A radio-controlled machinery skate has a motor bay behind its battery box, and this plate closes the bay's front and carries the box's mounts. From the floor on the middle line, x to the left, in mm, it meets four M8 rubber mounts at x ±170, z 67 and 120, holding a 27 kg box, whose closed back stands 20 mm ahead of the plate; a 44 × 17 cable grommet at x −53, z 35.5; welded lengthwise plates, 10 thick, at x −276, 227 and 276, with 40 mm tabs centred on z 90; the deck's underside at z 140 out to x ±163; side covers at z 137.5 and x ±292.5, with M5 screws at x ±234 on top and z 40 at the sides; and a floor pan at z 18 with M5 screws at x −205, −90 and 180. The bay holds a 750 W motor and its driver without a fan, hands touch the outer face, and 400 are needed a year.

Cover and pan screws go into the plate's edges, and that sets its thickness: in 10 mm of S355, an M5 thread keeps 2.5 mm of metal on either side. The plate is laser-cut and welded into the frame, then tapped, so heat and spatter do not spoil the threads.

Three slots, 0.2 mm larger than the tabs, locate the lengthwise plates. The top steps up from z 137.5 to 140 inside x ±150. It meets the deck there and leaves the covers their seat outside.

Thirteen upright slots, 10 × 64 mm at 22 mm pitch, give about 80 cm² for air. They stand between the mounts and above the cable slot, with 12 mm bars between them. They face the box's back across 20 mm, so whether they cool the bay is to be tested with the box in place.

The outline and the vents have a 0.5 mm chamfer on the outer face, where hands touch.

The part in FreeCAD (millimetres):

```python
"""Front plate. x runs to the left, y is the height above the floor, and the outer face lies on z = 0."""

import FreeCAD as App
import Part
from FreeCAD import Vector

PLATE = 10
FRAME_LOW = 18  # underside of the plates
DECK_LOW = 140
COVER_T = 1.5
COVER_HALF = 294
COVER_TOP = 139
COVER_SCREW_X, COVER_SCREW_Z = 234, 40
STEP_X = 150  # the plates step down here for the side covers
MOTOR_PLATE_X = 222
OUTER_X = 271
TAB, TAB_Z, TAB_PLAY = 40, 90, 0.2
VENT, VENT_PITCH, VENT_Z, VENT_COUNT = (10, 64), 22, 92, 13  # slots in the end plates cool the bays
PAN_SCREW_X = (-205, -90, 180)
EDGE_THREAD = 12  # depth of the M5 holes in the plates' edges
SEAT_Z = COVER_TOP - COVER_T
FEED_X, FEED_Z, FEED_SLOT = (42, 53, 64), 35.5, (44, 17)  # control, minus and plus cable on their way to the chassis; their plugs pass the slots
MOUNT_X = 170
MOUNT_Z = (67, 120)
PITCH = {3: 0.5, 4: 0.7, 5: 0.8, 6: 1, 8: 1.25, 12: 1.75}
POINT = 0.3
RUN_OUT = 3
EDGE_BREAK = 0.5


def both_sides(half):
    """A symmetric outline from its right half."""
    return [*half, *((-x, y) for x, y in reversed(half))]


def polygon(points):
    return Part.makePolygon([Vector(x, y, 0) for x, y in [*points, points[0]]])


def round_slot(at, length, width, angle=0):
    r = width / 2
    a = length / 2 - r
    wire = Part.Wire([
        Part.LineSegment(Vector(-a, -r, 0), Vector(a, -r, 0)).toShape(),
        Part.Arc(Vector(a, -r, 0), Vector(a + r, 0, 0), Vector(a, r, 0)).toShape(),
        Part.LineSegment(Vector(a, r, 0), Vector(-a, r, 0)).toShape(),
        Part.Arc(Vector(-a, r, 0), Vector(-a - r, 0, 0), Vector(-a, -r, 0)).toShape(),
    ])
    wire.Placement = App.Placement(Vector(*at, 0), App.Rotation(Vector(0, 0, 1), angle))
    return wire


def drilled(at, way, d, depth):
    return [Part.makeCylinder(d / 2, depth, at, way),
            Part.makeCone(d / 2, 0, POINT * d, at + way * depth, way)]


def blind_thread(at, way, d=5, depth=EDGE_THREAD):
    at, way = Vector(*at), Vector(*way)
    return [Part.makeCylinder(d / 2, depth, at, way),
            *drilled(at, way, round(d - PITCH[d], 1), depth + RUN_OUT)]


MOUNTS = [(x, z) for x in (MOUNT_X, -MOUNT_X) for z in MOUNT_Z]


def slots(*places):
    w, h = (PLATE + TAB_PLAY) / 2, (TAB + TAB_PLAY) / 2
    return [polygon([(x - w, TAB_Z - h), (x + w, TAB_Z - h), (x + w, TAB_Z + h), (x - w, TAB_Z + h)])
            for x in places]


END_HALF = COVER_HALF - COVER_T
END_THREADS = [*(((x, FRAME_LOW, PLATE / 2), (0, 1, 0)) for x in PAN_SCREW_X),
               *(((s * COVER_SCREW_X, SEAT_Z, PLATE / 2), (0, -1, 0)) for s in (1, -1)),
               *(((s * END_HALF, COVER_SCREW_Z, PLATE / 2), (-s, 0, 0)) for s in (1, -1))]


def end_plate(bores, feed=None):
    wires = [polygon(both_sides([(END_HALF, FRAME_LOW), (END_HALF, SEAT_Z - 2), (END_HALF - 2, SEAT_Z), (STEP_X, SEAT_Z), (STEP_X, DECK_LOW)]))]
    wires += slots(-OUTER_X - PLATE / 2, MOTOR_PLATE_X + PLATE / 2, OUTER_X + PLATE / 2)
    for i in range(VENT_COUNT):
        x = (i - (VENT_COUNT - 1) / 2) * VENT_PITCH
        wires.append(round_slot((x, VENT_Z), VENT[1], VENT[0], 90))
    for d, (x, y) in bores:
        wires.append(Part.Wire(Part.makeCircle(d / 2, Vector(x, y, 0))))
    if feed:
        wires.append(round_slot(feed, *FEED_SLOT))
    part = Part.makeFace(wires, "Part::FaceMakerBullseye").extrude(Vector(0, 0, PLATE))
    for at, way in END_THREADS:
        for tool in blind_thread(at, way):
            part = part.cut(tool)
    return part


def front_plate():
    return end_plate([(8, at) for at in MOUNTS], (-FEED_X[1], FEED_Z))


plate = front_plate()

face = min(plate.Faces, key=lambda f: f.CenterOfMass.z)
vents = [wire for wire in face.Wires if abs(wire.BoundBox.YLength - VENT[1]) < 0.1]
result = plate.makeChamfer(EDGE_BREAK, [edge for wire in (face.OuterWire, *vents) for edge in wire.Edges])
Part.show(result)
```
